The front bearings of our 24,000 rpm router motor sit mostly ahead of its body. The nose holds them there; 2,000 a year. Positions are in mm from the body's front face, plus being into the body.

- Body: aluminium, 103 wide, bore 91; six M5 threads on a 102 circle from 30°. Its corner ducts, outside a 99 circle, blow air forward and must stay mostly open.
- Bearings: two 7008 with spacers, 68 across, from -29 to +11, inserted from the front.
- Cap: seats at -32, its 68 spigot 3 long; six M4 screws on a 76 circle from 0°.
- Rotor: 49.4 across, passes through the nose at assembly.
- Winding: starts at +20.
- Machine slide: 60 from the axis.

The bearings press with 740 N sideways at -9, and up to 450 N axially: 300 from the cutter, 150 from springs. Everything may warm by 40 K. Surroundings: fine wood dust.

The bearing seat must stay tight when warm and true to the body. In aluminium it would open by 68 x 11.5e-6 x 40 = 0.03 mm more than the bearings, so the nose is C45. It is turned, and bearing bore, spigot and flange face are ground in one holding. Nickel plating protects it.

- **Barrel:** 90 mm across and 32 mm long. The 11 mm wall round the bearings has room for the cap's M4 threads.
- **Bearing stop:** a floor at +11 mm holds the outer ring between 62 and 68 mm. A 1 mm recess keeps the lip behind it off the inner ring. The lip's 50 mm bore passes the rotor with 0.3 mm a side.
- **Spigot:** 90.98 mm, 0.02 mm loose in the body. It is 16 mm long and stops 4 mm short of the winding.
- **Flange:** 114 mm across, 3 mm clear of the slide, with flats at 101 mm to stay inside the body's sides. Four slots 6 mm wide let out the air that the flange would otherwise block.

The part in FreeCAD (millimetres):

```python
"""Nose."""

import math
import FreeCAD as App
import Part
from FreeCAD import Vector

FRONT_REGISTER = 91
END_CIRCLE = 102
NOSE_ANGLES = range(30, 360, 60)
CORE_DRILL = {3: 2.5, 4: 3.3, 5: 4.2}
CLEAR = {4: 4.5, 5: 5.5}
TAPPED = {3: (4.8, 5.6), 4: (9.5, 11), 5: (14, 16.5)}  # depth of thread and of drill
FRONT_OD = 68
FRONT_B = 15
FRONT_GAP = 10
FRONT_ABUTMENT = 62
SPIGOT_PLAY = 0.02
FLANGE_D, FLANGE_FLATS, FLANGE_T = 114, 101, 7
NOSE_D, NOSE_L = 90, 32
NOSE_SPIGOT, NOSE_LIP_D, NOSE_BORE_M5 = 16, 50, (9.5, 5)  # the lip passes over the rotor
VENT_CIRCLE, VENT_W, VENT_FROM, VENT_ARC = 104, 6, 40, 34  # four slots in the flange let the ducts' air out
CAP_SPIGOT = 3
CAP_CIRCLE = 76
CAP_ANGLES = range(0, 360, 60)
Z_BODY = 100
Z_CAP = Z_BODY - NOSE_L
Z_FRONT = Z_CAP + CAP_SPIGOT
Z_SHOULDER = Z_FRONT + 2 * FRONT_B + FRONT_GAP
FLIP = App.Rotation(Vector(1, 0, 0), 180)


def on_circle(d, angles):
    return [(d / 2 * math.cos(math.radians(a)), d / 2 * math.sin(math.radians(a))) for a in angles]


def over_ducts(start, arc):
    """Where an arc begins in each of the four corners."""
    return start, 180 - start - arc, 180 + start, 360 - start - arc


def contours(outside, inside):
    """The two contours of a turned piece, from corners (diameter, z) or (diameter, z, chamfer) with z rising."""
    def chamfered(chain):
        points = []
        for before, corner, after in zip(chain, chain[1:], chain[2:]):
            here = Vector(corner[0] / 2, 0, corner[1])
            ways = [(Vector(p[0] / 2, 0, p[1]) - here).normalize() for p in (before, after)]
            points += [(2 * p.x, p.z) for p in (here + way * corner[2] for way in ways)] if len(corner) > 2 else [corner]
        return points
    return chamfered([inside[0], *outside, inside[-1]]), chamfered([outside[0], *inside, outside[-1]])


def revolved(outside, inside):
    points = [Vector(d / 2, 0, z) for d, z in (*outside, *inside[::-1])]
    profile = Part.Face(Part.makePolygon(points + points[:1]))
    return profile.revolve(Vector(0, 0, 0), Vector(0, 0, 1), 360)


def tapped(size):
    """A blind tapped hole from z = 0 down: thread, the rest of the drilled hole and its point."""
    thread, drill = TAPPED[size]
    core = CORE_DRILL[size]
    return revolved([(0, -drill - 0.18 * core), (core, -drill), (core, -thread), (size, -thread), (size, 0)], [(0, 0)])


def air_slots(circle, width, start, arc):
    def at(angle, outward, along=0):
        c, s = math.cos(math.radians(angle)), math.sin(math.radians(angle))
        return Vector(c, s, 0) * (circle / 2 + outward) + Vector(-s, c, 0) * along

    r = width / 2
    slots = []
    for angle in over_ducts(start, arc):
        middle, end = angle + arc / 2, angle + arc
        slots.append(Part.Face(Part.Wire([
            Part.Arc(at(angle, r), at(middle, r), at(end, r)).toShape(),
            Part.Arc(at(end, r), at(end, 0, r), at(end, -r)).toShape(),
            Part.Arc(at(end, -r), at(middle, -r), at(angle, -r)).toShape(),
            Part.Arc(at(angle, -r), at(angle, 0, -r), at(angle, r)).toShape(),
        ])))
    return slots


BEARING_FLOOR = Z_SHOULDER - Z_BODY
NOSE = contours(
    [(NOSE_D, -NOSE_L, 0.5), (NOSE_D, -FLANGE_T), (FLANGE_D, -FLANGE_T, 0.3), (FLANGE_D, 0, 0.3),
     (FRONT_REGISTER - SPIGOT_PLAY, 0), (FRONT_REGISTER - SPIGOT_PLAY, NOSE_SPIGOT, 1)],
    [(FRONT_OD, -NOSE_L, 0.5), (FRONT_OD, BEARING_FLOOR), (FRONT_ABUTMENT, BEARING_FLOOR), (FRONT_ABUTMENT, BEARING_FLOOR + 1),
     (NOSE_LIP_D, BEARING_FLOOR + 1), (NOSE_LIP_D, NOSE_SPIGOT)])

nose = revolved(*NOSE)
nose = nose.common(Part.makeBox(FLANGE_FLATS, 2 * FLANGE_D, 4 * NOSE_L,
                                Vector(-FLANGE_FLATS / 2, -FLANGE_D, -2 * NOSE_L)))

cuts = [slot.translated(Vector(0, 0, -NOSE_L)).extrude(Vector(0, 0, 2 * NOSE_L))
        for slot in air_slots(VENT_CIRCLE, VENT_W, VENT_FROM, VENT_ARC)]
for x, y in on_circle(END_CIRCLE, NOSE_ANGLES):
    cuts.append(Part.makeCylinder(CLEAR[5] / 2, FLANGE_T, Vector(x, y, -FLANGE_T)))
    cuts.append(Part.makeCylinder(NOSE_BORE_M5[0] / 2, NOSE_BORE_M5[1], Vector(x, y, -FLANGE_T)))
for x, y in on_circle(CAP_CIRCLE, CAP_ANGLES):
    cuts.append(tapped(4).transformed(App.Placement(Vector(x, y, -NOSE_L), FLIP).toMatrix()))

result = nose.cut(cuts).removeSplitter()
Part.show(result)
```
